When the robot backs into its dock, two sprung pins touch two of these pads, one for each pole. Each pad passes 8 A for hours at a time, indoors, and sees several dockings a day.

Datum is the centre of the pad's seat, the floor of a pocket in a plastic cover. The pocket is 46 mm wide, 13 mm high and 7.5 mm deep, and the pad must stand slightly proud of it. The floor is 3 mm thick and can be reached from behind only. It has 3.4 mm holes 14 mm to the left and right of the centre. Through a 7 mm hole in the middle comes a 6 mm brass spacer with an M3 screw, which brings the charging lead.

The pins are 6 mm across. They may land 15 mm to either side and 2 mm up or down. The pads' centres are 26 mm apart in height. We need 6,000 pads a year.

The pad has to conduct, wear slowly and take threads, so I choose free-cutting brass C360, nickel plated against tarnish. It is sawn from flat bar and tapped from behind; the bar already has the section.

- Width 45 mm: a 6 mm pin stays fully on it up to 19.5 mm off centre, and 15 is asked.
- Height 12 mm: this allows 3 mm up or down, and leaves 14 mm between the two pads, which a pin can't bridge.
- Thickness 8 mm: the face stands 0.5 mm proud of the pocket.

Three M3 threads lie in the back. The outer two hold the pad. The middle one clamps the lead through its spacer, metal to metal, so that the joint doesn't loosen when the plastic creeps. The holes are drilled 5.8 mm deep at full width, and the drill's 118° point, which the program leaves out, goes 0.75 mm deeper. So 1.45 mm of brass remains and the contact face stays whole.

CAD program (FreeCAD, mm):

```python
"""Charging contact. Its back lies on z = 0; the outer holes hold it, and the middle one takes its terminal."""

import FreeCAD as App
import Part
from FreeCAD import Vector

CONTACT = (45, 12, 8)
CONTACT_SCREWS = 28

CONTACT_THREAD, CONTACT_DRILLED = 5, 5.8
CONTACT_HOLES = [(-CONTACT_SCREWS / 2, 0), (CONTACT_SCREWS / 2, 0), (0, 0)]

contact = Part.makeBox(*CONTACT, Vector(-CONTACT[0] / 2, -CONTACT[1] / 2, 0))
for x, y in CONTACT_HOLES:
    contact = contact.cut(Part.makeCylinder(3 / 2, CONTACT_THREAD, Vector(x, y, 0)))
    contact = contact.cut(Part.makeCylinder(2.5 / 2, CONTACT_DRILLED, Vector(x, y, 0)))

result = contact
Part.show(result)
```
